Two lugs on a brake adjuster must be pushed apart, and the same motion must turn a ratchet wheel that lies between them. The lugs are 4.6 mm wide and 1 mm thick, 45.6 mm apart when open and 41.6 mm when shut, with seats 8 mm (fixed lug) and 10.7 mm (moving lug) from the wheel's axis, which runs along the line of motion; each ends in two prongs 1.6 mm apart that can be pinched over something thin 4.7 mm above its seat. The wheel has 32 teeth, 13.7 mm across the tips and 0.7 mm deep, in a band 4.8 mm wide centred 0.6 mm from the open lugs' midpoint toward the fixed lug. On that side a collar 14.5 mm across stands 1.5 mm from the teeth. One tooth must be gained in 2 mm of opening, shutting may take 50 N, nothing may stand more than 22 mm from the axis, and a million strokes at up to 200 °C are expected of each of the 200,000 made a year.

A bowed leaf answers both demands: as the lugs part it flattens, and its crown moves toward the wheel. A pawl growing from the crown turns that into a push on the teeth, with no pivot.

The leaf is 301 spring strip, 12 × 0.35 mm, formed on a multi-slide and stress relieved. Shutting it should take about 21 N; 0.5 mm strip would need 21 × (0.5/0.35)³ = 61 N. Shut, the 0.35 mm leaf's crown stands about 9.5 mm above the line of thrust, so 200 N·mm bends it to about 815 MPa.

Stress peaks where the pawl leaves the edge, so radii of 7 and 1 mm blend the two. Reserve there is small, and the million strokes must be tested.

Each end has a slot for its lug and folds back into a 1.4 mm tongue for the prongs to hold. The pawl's beak is 2.8 mm wide, because the crown shifts 2 mm along the 4.8 mm tooth band.

CAD program (FreeCAD, mm):

```python
"""Bow spring, drawn with the lugs open.

The origin lies midway between its two seats; x runs toward the moving lug and y away from the wheel.
The wheel's axis passes LEAF_Y below the origin, and the leaf leans 3.4 degrees to it, its moving end further out.
"""

import FreeCAD as App
import Part
from FreeCAD import Vector
from math import cos, radians, sin, tan

SLEEVE_SEAT, BRACKET_SEAT, LUG_W = 8, 10.7, 4.6  # the fixed and the moving lug's seats, from the wheel's axis, and the lugs' width
EYE_W = 1.6
LEAF_Y = (SLEEVE_SEAT + BRACKET_SEAT) / 2
LEAF_T, LEAF_W = 0.35, 12
LEAF_R = 4 * LEAF_T  # the least that hard strip bears
SPAN, CROWN_L, BOW_R, BOW_ANGLE = 46, 8, 25, 20
TAIL_L, TAIL_ANGLE, LOOP_W = 4, 30, 6
TONGUE_L, TONGUE_W, TONGUE_TAPER, TONGUE_DIP = 6.5, EYE_W - 0.2, 2.2, 10  # it dips by half its swing, so it fills its eye both open and shut
LEAF_SLOT_X, LEAF_SLOT_W, LEAF_SLOT_L = SPAN / 2 + 0.1, 1.8, LUG_W + 0.2
PAWL_W, PAWL_TOP, BLADE_ANGLE = 6, 11, 44
BLEND_X, BLEND_H, BLEND_R, PAWL_ROOT_R = 5.5, 1.4, 7, 1  # the leaf bends most where the pawl leaves it, and a tight corner there would crack
PAWL_R = 2 * LEAF_R  # its bends lie along the grain
PAWL_TIP = (-1.5 - LEAF_Y, 6.2)  # set 1.5 past the wheel's axis, so that it still pushes along the rim when the shut leaf has drawn it back
BLADE_W, BLADE_FLARE = 12.5, 2.6
BEAK_W, BEAK_L = 2.8, 2.5

X, Y, Z = Vector(1, 0, 0), Vector(0, 1, 0), Vector(0, 0, 1)


def sind(angle):
    return sin(radians(angle))


def cosd(angle):
    return cos(radians(angle))


LEAF_MID = LEAF_R + LEAF_T / 2
PAWL_MID = PAWL_R + LEAF_T / 2
BOW_RADII = BOW_R + LEAF_R + LEAF_T
BOW_LEG = (SPAN / 2 - CROWN_L / 2 - BOW_RADII * sind(BOW_ANGLE)) / cosd(BOW_ANGLE)
CROWN_Y = LEAF_T / 2 + BOW_RADII * (1 - cosd(BOW_ANGLE)) + BOW_LEG * sind(BOW_ANGLE)
LOOP_X = SPAN / 2 + TAIL_L * cosd(TAIL_ANGLE)
TONGUE_Y = LEAF_T / 2 + 2 * LEAF_MID + TAIL_L * sind(TAIL_ANGLE)
LOOP_Y = TONGUE_Y - LEAF_MID * (1 + cosd(TAIL_ANGLE))
LEAF_LEGS = [(CROWN_L / 2, -BOW_ANGLE, BOW_R), (BOW_LEG, BOW_ANGLE + TAIL_ANGLE, LEAF_R), (TAIL_L, 180 - TAIL_ANGLE + TONGUE_DIP, LEAF_R)]
TONGUE_ROOT = (LOOP_X - LEAF_MID * sind(TONGUE_DIP), TONGUE_Y - LEAF_MID * (1 - cosd(TONGUE_DIP)))
TONGUE = [(0, LOOP_W / 2, 0), (TONGUE_TAPER, TONGUE_W / 2, 0.6), (TONGUE_L, TONGUE_W / 2, 0.4)]
BLADE_L = (PAWL_TOP - PAWL_TIP[1] - PAWL_MID * (1 - cosd(BLADE_ANGLE))) / sind(BLADE_ANGLE)
PAWL_REACH = CROWN_Y - PAWL_TIP[0] - BLADE_L * cosd(BLADE_ANGLE) - PAWL_MID * (1 + sind(BLADE_ANGLE))
PAWL_LEGS = [(PAWL_TOP - PAWL_MID, 90, PAWL_R), (PAWL_REACH, BLADE_ANGLE, PAWL_R)]
PAWL_ROOT = [(PAWL_W / 2, LEAF_W / 2 + BLEND_H, PAWL_ROOT_R), (BLEND_X, LEAF_W / 2, BLEND_R)]
BLADE = [(0, BEAK_W / 2, 0.2), (BEAK_L, BEAK_W / 2, 0.3), (BEAK_L, BLADE_W / 2, 0.3), (BLADE_L - BLADE_FLARE, BLADE_W / 2, 0.6), (BLADE_L, PAWL_W / 2, 0)]


def outline(corners):
    """A face through corners (x, y, radius)."""
    points = [Vector(x, y, 0) for x, y, _ in corners]
    bends = []
    for i, point in enumerate(points):
        radius = corners[i][2]
        back = (points[i - 1] - point).normalize()
        ahead = (points[(i + 1) % len(points)] - point).normalize()
        half = back.getAngle(ahead) / 2
        inward = (back + ahead).normalize()
        reach = radius / tan(half)
        bends.append((point + back * reach, point + inward * (radius / sin(half) - radius), point + ahead * reach))

    edges = []
    for i, (start, middle, end) in enumerate(bends):
        edges.append(Part.LineSegment(bends[i - 1][2], start).toShape())
        if corners[i][2]:
            edges.append(Part.Arc(start, middle, end).toShape())
    return Part.Face(Part.Wire(edges))


def both_sides(half):
    """The corners of an outline that is symmetric about x."""
    return half + [(x, -y, radius) for x, y, radius in reversed(half)]


def band(start, heading, legs, thickness):
    """The section of bent sheet whose middle line leaves start at heading."""
    x, y = start
    stations = [(x, y, heading)]
    for straight, turn, radius in legs:
        x, y = x + straight * cosd(heading), y + straight * sind(heading)
        stations.append((x, y, heading))
        chord = 2 * (radius + thickness / 2) * sind(abs(turn) / 4)
        for _ in range(2):  # the middle and the end of the bend
            heading += turn / 4
            x, y = x + chord * cosd(heading), y + chord * sind(heading)
            heading += turn / 4
            stations.append((x, y, heading))

    left = [Vector(x - thickness / 2 * sind(a), y + thickness / 2 * cosd(a), 0) for x, y, a in stations]
    right = [Vector(x + thickness / 2 * sind(a), y - thickness / 2 * cosd(a), 0) for x, y, a in reversed(stations)]
    section = []
    for i in range(1, len(left), 3):
        section += [Part.LineSegment(left[i - 1], left[i]), Part.Arc(left[i], left[i + 1], left[i + 2])]
    section.append(Part.LineSegment(left[-1], right[0]))
    for i in range(1, len(right), 3):
        section += [Part.Arc(right[i - 1], right[i], right[i + 1]), Part.LineSegment(right[i + 1], right[i + 2])]
    section.append(Part.LineSegment(right[-1], left[0]))
    return Part.Face(Part.Wire([piece.toShape() for piece in section]))


def slab(face, thickness, origin, x_dir, normal):
    """The face laid on the plane through origin and thickened evenly to both sides."""
    rotation = App.Rotation(x_dir, normal.cross(x_dir), normal, "ZXY")
    face.Placement = App.Placement(origin - normal * (thickness / 2), rotation)
    return face.extrude(normal * thickness)


leaf_h = PAWL_TOP - PAWL_MID
spring = slab(band((0, CROWN_Y), 0, LEAF_LEGS, LEAF_T), 2 * leaf_h, Vector(), X, Z)

# its upper edge blends into the pawl
blank = slab(
    outline([(0, -LEAF_W / 2, 0), (0, PAWL_TOP, 0), (PAWL_W / 2, PAWL_TOP, 0), *PAWL_ROOT, (SPAN, LEAF_W / 2, 0), (SPAN, -LEAF_W / 2, 0)]),
    2 * LEAF_W,
    Vector(),
    X,
    Vector(0, -1, 0),
)
spring = spring.common(blank)

# the loop narrows toward the tongue
loop_side = slab(
    outline([(LOOP_Y, LEAF_W / 2, 0), (TONGUE_Y, LOOP_W / 2, 0), (TONGUE_Y + 1, LOOP_W / 2, 0), (TONGUE_Y + 1, LEAF_W / 2, 0)]),
    4 * LEAF_MID,
    Vector(LOOP_X, 0, 0),
    Y,
    X,
)
spring = spring.cut(loop_side).cut(loop_side.mirror(Vector(), Z))

tongue = slab(
    outline(both_sides(TONGUE)),
    LEAF_T,
    Vector(*TONGUE_ROOT, 0),
    Vector(-cosd(TONGUE_DIP), -sind(TONGUE_DIP), 0),
    Vector(-sind(TONGUE_DIP), cosd(TONGUE_DIP), 0),
)
slot = Part.makeBox(LEAF_SLOT_W, 2, LEAF_SLOT_L, Vector(LEAF_SLOT_X - LEAF_SLOT_W / 2, -1, -LEAF_SLOT_L / 2))
spring = spring.fuse(tongue).cut(slot)
spring = spring.fuse(spring.mirror(Vector(), X)).removeSplitter()

# pawl
pawl = slab(band((CROWN_Y, 0), 90, PAWL_LEGS, LEAF_T), PAWL_W, Vector(), Y, X)
blade = slab(
    outline(both_sides(BLADE)),
    LEAF_T,
    Vector(0, *PAWL_TIP),
    Vector(0, cosd(BLADE_ANGLE), sind(BLADE_ANGLE)),
    Vector(0, -sind(BLADE_ANGLE), cosd(BLADE_ANGLE)),
)

result = spring.fuse(pawl).fuse(blade).removeSplitter()
Part.show(result)
```
